- Drives a fast rotor from an upright shaft, 24:7. Distances are from the wheel's own axis.
- Seat: the end of a 9-leaf brass pinion, its leaves turned down to 4.44 mm. Metal is peened over the wheel afterwards.
- Rotor pinion: 7 leaves, module 0.5, 25° pressure angle, shifted +0.25. Its axis leans 12° and crosses the wheel's middle plane 7.77 mm away. The pair has 0.12 mm of backlash.
- Another pinion, 4.6 mm across, passes through the wheel's plane 9.0 mm away and must not be touched.
- 3.1 N mm, about 700 rpm.
- Oiled, indoor use. Make 50,000 a year.

The leaning pinion decides the thickness. Over 0.4 mm its leaf drifts 0.4 x tan 12° = 0.085 mm, which the 0.12 mm of backlash takes up. At 0.7 mm the drift would be 0.15 mm and the teeth could bind at their edges.

The load is only 3.1/6 = 0.5 N at the teeth, so 0.4 mm zinc-coated steel is ample. Hole and teeth are blanked at one stroke.

Shifted by -0.25, the 24 teeth reach 12.85 mm across. That leaves 9.0 - 6.43 - 2.3, about 0.27 mm, to the pinion that passes by.

The hole is a plain 4.4 mm round. The pinion's leaves are 0.04 mm larger and bite into it like splines, so no flat or key is needed.

CAD program (CadQuery, mm):

```python
"""Third wheel."""

import math
import cadquery as cq

MODULE, PRESSURE, BACKLASH, SHIFT, ADDENDUM = 0.5, 25, 0.06, 0.25, 1.1
THIRD_Z = 24
THIRD_T = 0.4
PINION_SEAT = 4.4


def polar(length, angle):
    return length * math.cos(math.radians(angle)), length * math.sin(math.radians(angle))


def gear(teeth, shift):
    """An involute outline with its first tooth on +x, undercut as a hob leaves it."""
    alpha, pitch = math.radians(PRESSURE), MODULE * teeth / 2
    base, root = pitch * math.cos(alpha), pitch - (1.25 - shift) * MODULE
    tip = pitch + (ADDENDUM + shift) * MODULE

    def half(r):
        roll, along = math.acos(min(base / r, 1)), math.sqrt(max(r * r - root * root, 0))
        flank = (MODULE * (math.pi / 4 + shift * math.tan(alpha)) - BACKLASH / 2) / pitch + math.tan(alpha) - alpha - math.tan(roll) + roll
        hob = (MODULE * (math.pi / 4 - 1.25 * math.tan(alpha)) + BACKLASH / 2) / pitch + abs(math.atan(along / root) - along / pitch)
        return math.degrees(min(flank, math.pi / teeth - hob))

    radii = [root + (tip - root) * k / 5 for k in range(6)]
    outline = cq.Workplane("XY")
    for middle in (360 * k / teeth for k in range(teeth)):
        up, down = ([polar(r, middle + side * half(r)) for r in radii] for side in (-1, 1))
        outline = (
            outline.spline(up)
            .threePointArc(polar(tip, middle), down[-1])
            .spline(down[::-1])
            .threePointArc(polar(root, middle + 180 / teeth), polar(root, middle + 360 / teeth - half(root)))
        )
    return outline.close()


teeth = THIRD_Z
seat = PINION_SEAT
thickness = THIRD_T

wheel = (
    gear(teeth, -SHIFT)
    .extrude(thickness)
    .cut(cq.Workplane("XY").circle(seat / 2).extrude(thickness))
)

result = wheel
```
